Please design a sleeve for the stem of a centrifuge rotor's knob. It guides the stem into the drive hub, traps a washer, and lifts the lid when the knob is undone.

Datum is the stem's shoulder, against which the sleeve is tightened for good; sizes run downwards with the knob tight.

- Stem: thread 3/8-16 UNC, with a relief over the first 3.2 mm.
- Washer: 11.4 mm hole, just above datum; the sleeve's end must catch it.
- Lid: 12.9 mm hole; its underside is 3.7 mm down. The sleeve must rise 4 mm before it lifts the lid.
- Guide bore in the rotor: 15 mm, its mouth flared to 19.4 mm, starting 6.7 mm down. The sleeve must be well inside it when the knob is still 12.5 mm above its tight position.
- Hub: top 31.7 mm down; stay clear.

Lifting takes up to 45 N. Steam and ethanol reach it. 600 a year.

Two diameters do the three jobs. The upper journal, 12.7 mm across, runs in the lid's hole with 0.2 mm of play and overlaps the washer's hole by 0.65 mm a side. The barrel below is 14.3 mm, which leaves 0.7 mm in the guide bore. Its step overlaps the lid by 0.7 mm all round. But a 0.25 mm fillet at the root of a plain journal is wider than the 0.1 mm gap a side, so a sharp-edged hole would land on the fillet and not on the step. The journal is therefore undercut at the step, 0.3 mm deep and 1 mm wide, and the fillet lies inside the undercut, clear of the hole even with all the play on one side. That leaves the full 0.7 mm of flat contact, an area of 30 mm², so 45 N gives 1.5 MPa. The wall between the undercut and the thread is still 1.3 mm.

The step lies 7.7 mm down: 3.7 mm to the lid plus 4 mm of free travel. The sleeve is 29.2 mm long. With the knob 12.5 mm up it is still 10 mm inside the guide, and when tight it stops 2.5 mm above the hub. A small chamfer leads it into the flared mouth.

Stainless 303 bar is turned, tapped and passivated. The lower 12 mm is bored to 10 mm, clear of the stem's thread. That leaves 17 mm to tap. The sleeve is screwed on with threadlocker.

CAD program (FreeCAD, mm):

```python
"""Sleeve. Z runs up from its lower end; its upper end, at SLEEVE_L, meets the stem's shoulder, the brief's datum."""

import FreeCAD as App
import Part
from FreeCAD import Vector

LID_T = 4.5
LIP_H = 3.5
BOSS_H = 3.5
RECESS_DEPTH = 7.5
BOSS_Z = -LIP_H - BOSS_H
RECESS_Z = BOSS_Z + RECESS_DEPTH
WASHER_T = 1.5
THREAD_D = 9.525
PITCH = 25.4 / 16
SHOULDER_Z = -WASHER_T - 0.3
SLEEVE_D, BARREL_L, JOURNAL_D, SLEEVE_CHAMFER = 14.3, 21.5, 12.7, 0.5
SLEEVE_STEP, SLEEVE_MOUTH = (11.5, 0.5), (10, 12)  # diameter and depth
UNDERCUT_D, UNDERCUT_W = 12.1, 1  # at the journal's root, keeps the fillet clear of the lid's sharp-edged hole
END_PLAY = 2.5 * PITCH  # of the knob in the lid
SLEEVE_Z = RECESS_Z - END_PLAY - BARREL_L - LID_T - WASHER_T
SLEEVE_L = SHOULDER_Z - SLEEVE_Z
SLEEVE_BARREL = [(SLEEVE_D / 2 - SLEEVE_CHAMFER, 0), (SLEEVE_D / 2, SLEEVE_CHAMFER)]
SLEEVE_JOURNAL = [(JOURNAL_D / 2, SLEEVE_L), (JOURNAL_D / 2, BARREL_L + UNDERCUT_W), (UNDERCUT_D / 2, BARREL_L + UNDERCUT_W),
                  (UNDERCUT_D / 2, BARREL_L), (SLEEVE_D / 2, BARREL_L)]


def half_section(*corners):
    """The face of a turned shape, on the XZ plane."""
    points = [Vector(r, 0, z) for r, z in corners]
    return Part.Face(Part.makePolygon(points + points[:1]))


section = half_section((0, 0), *SLEEVE_BARREL, *SLEEVE_JOURNAL[::-1], (0, SLEEVE_L))
sleeve = section.revolve(Vector(0, 0, 0), Vector(0, 0, 1), 360)

journal_root = [
    e
    for e in sleeve.Edges
    if isinstance(e.Curve, Part.Circle)
    and abs(e.Curve.Radius - UNDERCUT_D / 2) < 1e-4
    and abs(e.Curve.Center.z - BARREL_L) < 1e-4
]
sleeve = sleeve.makeFillet(0.25, journal_root)

sleeve = sleeve.cut(Part.makeCylinder(THREAD_D / 2, SLEEVE_L + 2, Vector(0, 0, -1)))
for d, depth in (SLEEVE_STEP, SLEEVE_MOUTH):
    sleeve = sleeve.cut(Part.makeCylinder(d / 2, depth))

result = sleeve
Part.show(result)
```
